Each side of a small tracked robot needs a mount that hangs its gearmotor under a 2.5 mm acrylic deck, 6,000 a year, one shape for left and right. From the robot's centreline and the deck's underside: the deck has 3.2 holes at 17 and 25.5 out and a 3.1 locating hole at 6, all in one line across. The gearbox's outer face stands upright at 31.8 out, with two M3 through holes 8.7 and 26.3 down, directly below that line. The gearbox's top is 6.3 down, and a boss 2 high stands on its outer face, 7.35 ahead of the line at its nearest. The far side of the centreline belongs to the other mount. The wheel on the motor's shaft pushes up with 10.5 N at 67 out, 20.6 ahead of the line of holes. Pupils fit the drive with screws from above and can't hold a nut underneath.

The wheel's push outside the gearbox tries to fold the mount, so I want metal: an angle stamped from 1.9 mm aluminium. The leg lies on the gearbox's outer face, and the flange runs inward under the deck.

The worst section is the flange at the outer nut hole. There the moment is 10.5 x (67 - 25.5) = 436 N mm, on 14 - 4.2 = 9.8 mm of width. That gives 74 MPa even without the deck's support. The push also lies 20.6 ahead of the holes and twists the flange with 10.5 x 20.6 = 216 N mm. On the two strips of 4.9 beside the hole that is 216 / (2 x 0.26 x 4.9 x 1.9²) = 23.5 MPa of shear. Together they make √(74² + 3 x 23.5²) = 84 MPa, and the alloy yields at about 190.

Two 4.2 holes take self-clinching M3 nuts, so screws go in from above. A peg of 3 mm, half-sheared 1.1 up out of the flange, enters the deck's locating hole and squares the drive; the die makes it in the same pass. The flange is 33 long and stops 0.7 short of the centreline. All holes lie on the middle of the 14 mm width, so the same piece turned round fits the other side.

The part in FreeCAD (millimetres):

```python
"""Motor bracket. The origin lies where its top face and its outer face meet; the flange points to -x."""

import math

import FreeCAD as App
import Part
from FreeCAD import Vector

axle_z = 28
plate_z = axle_z + 17.5
m3_clear = 3.2
press_nut_hole = 4.2  # for an M3 self-clinching nut
pilot_d = 3
pilot_height = 1.1
bracket_width, bracket_thick, bracket_drop, bracket_reach, bracket_round = 14, 1.9, 33, 33, 2
bracket_screws_x = (17, 25.5)
bracket_pilot_x = 6
gearbox_x = 22.5
gearbox_width = 18.6
mount_pitch = 17.6
gearbox_face = gearbox_x + gearbox_width / 2
bracket_face = gearbox_face + bracket_thick


def Round(d, start, end, along=Vector(0, 0, 1)):
    """A cylinder of diameter d between two values along z, or along another axis."""
    return Part.makeCylinder(d / 2, abs(end - start), along * min(start, end), along)


ALONG_X = Vector(1, 0, 0)


def half_shear(part, places, thick):
    """Pegs that are pushed up out of the sheet whose top face is z = 0, for the part that is being built."""
    peg = Round(pilot_d, 0, pilot_height)
    peg = peg.makeFillet(0.3, [e for e in peg.Edges if e.CenterOfMass.z > pilot_height - 0.01])
    for place in places:
        part = part.cut(Round(pilot_d, -thick, pilot_height - thick).translated(place))
        part = part.fuse(peg.translated(place)).removeSplitter()
    return part


t, drop = bracket_thick, plate_z - axle_z


def point(x, z):
    return Vector(x, -bracket_width / 2, z)


inner = -2 * t + t * math.sqrt(0.5)  # the middle of each bend, on its arc
outer = -2 * t + 2 * t * math.sqrt(0.5)
angle = Part.Wire([
    Part.LineSegment(point(-2 * t, 0), point(-bracket_reach, 0)).toShape(),
    Part.LineSegment(point(-bracket_reach, 0), point(-bracket_reach, -t)).toShape(),
    Part.LineSegment(point(-bracket_reach, -t), point(-2 * t, -t)).toShape(),
    Part.Arc(point(-2 * t, -t), point(inner, inner), point(-t, -2 * t)).toShape(),
    Part.LineSegment(point(-t, -2 * t), point(-t, -bracket_drop)).toShape(),
    Part.LineSegment(point(-t, -bracket_drop), point(0, -bracket_drop)).toShape(),
    Part.LineSegment(point(0, -bracket_drop), point(0, -2 * t)).toShape(),
    Part.Arc(point(0, -2 * t), point(outer, outer), point(-2 * t, 0)).toShape(),
])
bracket = Part.Face(angle).extrude(Vector(0, bracket_width, 0))

corners = [
    e for e in bracket.Edges
    if abs(e.CenterOfMass.y) > bracket_width / 2 - 0.01
    and (e.CenterOfMass.z < -bracket_drop + 0.01 or e.CenterOfMass.x < -bracket_reach + 0.01)
]
bracket = bracket.makeFillet(bracket_round, corners)

for x in bracket_screws_x:
    bracket = bracket.cut(Round(press_nut_hole, -t, 0).translated(Vector(x - bracket_face, 0, 0)))
bracket = half_shear(bracket, [Vector(bracket_pilot_x - bracket_face, 0, 0)], t)
for z in (-drop + mount_pitch / 2, -drop - mount_pitch / 2):  # the TT motor's two M3 holes
    bracket = bracket.cut(Round(m3_clear, -t, 0, ALONG_X).translated(Vector(0, 0, z)))

result = bracket
Part.show(result)
```
